At the dock, the robot pumps its waste water out through a fitting in its rear plate. The dock's nozzle has a soft round nose and may arrive 4 mm off centre. It pushes in by spring force and has to find its seat by itself.

Zero is the plate's outer face. The plate is steel, 3 mm thick, and we can cut any round hole up to 20 mm. The fitting may stand out 12 mm and be 28 mm across.

Inside, the pump's port is a plain 11 mm tube in line with the fitting, ending 23 mm behind zero. A short piece of rubber hose, 10 mm bore, will join the two.

The pump gives 4 l/min of dirty water with hair and grit. The fitting docks several times a day, so it should neither corrode nor scratch the nozzle. We need 2,000 a year.

The fitting is round throughout and needs a strong thread, so I turn it from acetal bar. Acetal doesn't corrode, hardly takes up water and is smooth against the nozzle.

Its outer end is a flange 24 mm across and 10 mm thick. A 45 degree funnel narrows there from 18 to 8 mm, so it catches a nozzle up to 5 mm off centre. The 8 mm bore carries 4 l/min at 1.3 m/s and has no step for hair to catch on.

Behind the flange is an M16 thread, 13 mm long: 3 mm for the plate, 8 mm for a thin nut and 2 mm to spare. At the thread's root 2.8 mm of wall remain round the bore.

The tail is 11 mm across, like the pump's port, and ends 22 mm behind the face. One straight piece of hose then grips both over a gap of 1 mm.

The part in FreeCAD (millimetres):

```python
"""Drain coupling."""

import FreeCAD as App
import Part
from FreeCAD import Vector


def turned(profile):
    """A profile of (radius, z) turned about z."""
    points = [Vector(x, 0, z) for x, z in profile]
    face = Part.Face(Part.makePolygon(points + points[:1]))
    return face.revolve(Vector(0, 0, 0), Vector(0, 0, 1), 360)


DRAIN_THREAD = 16
COUPLING_D, COUPLING_H, COUPLING_MOUTH, COUPLING_STUD, TAIL_END = 24, 10, 18, 13, 22
OUTFALL_TAIL = (11, 8)


def coupling(thread, outside, bore):
    """z = 0 seats on the plate; its funnel centres the dock's nozzle, and a thread and a tail lie behind."""
    a, b, r = outside / 2, bore / 2, thread / 2
    return turned([(b, COUPLING_H - COUPLING_MOUTH / 2 + b), (COUPLING_MOUTH / 2, COUPLING_H), (COUPLING_D / 2, COUPLING_H), (COUPLING_D / 2, 0), (r, 0), (r, 1.2 - COUPLING_STUD), (r - 1.2, -COUPLING_STUD),
                   (a, -COUPLING_STUD), (a, 1 - TAIL_END), (a - 0.5, -TAIL_END), (b, -TAIL_END)])


result = coupling(DRAIN_THREAD, *OUTFALL_TAIL)
Part.show(result)
```
